A swivelling hose boom stands on a spindle in the middle of a robot's thin aluminium lid, and when the hose snags it tilts the spindle's foot with 286 N m. Design the member that runs lengthwise under the lid and takes this moment toward both ends. From the spindle's axis and the lid's underside, four M8 screws sit on a 32 mm circle at 45 degrees to the length, two 6 mm cross ribs straddle the member at ±45 mm, and a reinforcing seat of 84 x 70 x 10 mm lies against its underside between them. There is 564 mm of length between the rims below and 33 mm of depth above a battery strap; 300 are needed a year.

A flat bar would be heavy for its stiffness, so I fold a channel, open downward, from 6 mm 5052. The sheet welds well to an aluminium lid, and the laser cuts the four 9 mm screw holes before folding.

The channel is 540 mm long, which leaves 12 mm at each end. Its flanges are 30 mm deep, 3 mm clear of the strap. It is 100 mm wide: with 6 mm walls and 9 mm inside radii, exactly 70 mm of flat remains inside for the seat.

The moment splits between the two ends, 143 N m each way. The section modulus at the flanges' lower edges is about 2,620 mm³, so the stress is 143,000 / 2,620 = 55 MPa. That stays below the roughly 90 MPa that 5052 keeps beside a weld, even without counting the seat and ribs.

The model, in CadQuery:

```python
"""Lid stiffener."""

import cadquery as cq

CLEAR = {4: 4.5, 5: 5.5, 6: 6.6, 8: 9.0}
STIFFENER_L, STIFFENER_W, STIFFENER_H, STIFFENER_T, STIFFENER_BEND = 540, 100, 30, 6, 9
SPINDLE_PCD = 32

channel = (
    cq.Workplane("XY", origin=(0, 0, -STIFFENER_H))
    .box(STIFFENER_L, STIFFENER_W - 2 * STIFFENER_T, STIFFENER_H - STIFFENER_T, centered=(True, True, False))
    .edges("|X and >Z")
    .fillet(STIFFENER_BEND)
)

stiffener = (
    cq.Workplane("XY", origin=(0, 0, -STIFFENER_H))
    .box(STIFFENER_L, STIFFENER_W, STIFFENER_H, centered=(True, True, False))
    .edges("|X and >Z")
    .fillet(STIFFENER_BEND + STIFFENER_T)
    .cut(channel)
    .faces(">Z")
    .workplane(origin=(0, 0, 0))
    .polarArray(SPINDLE_PCD / 2, 45, 360, 4)
    .hole(CLEAR[8])
)

result = stiffener
```
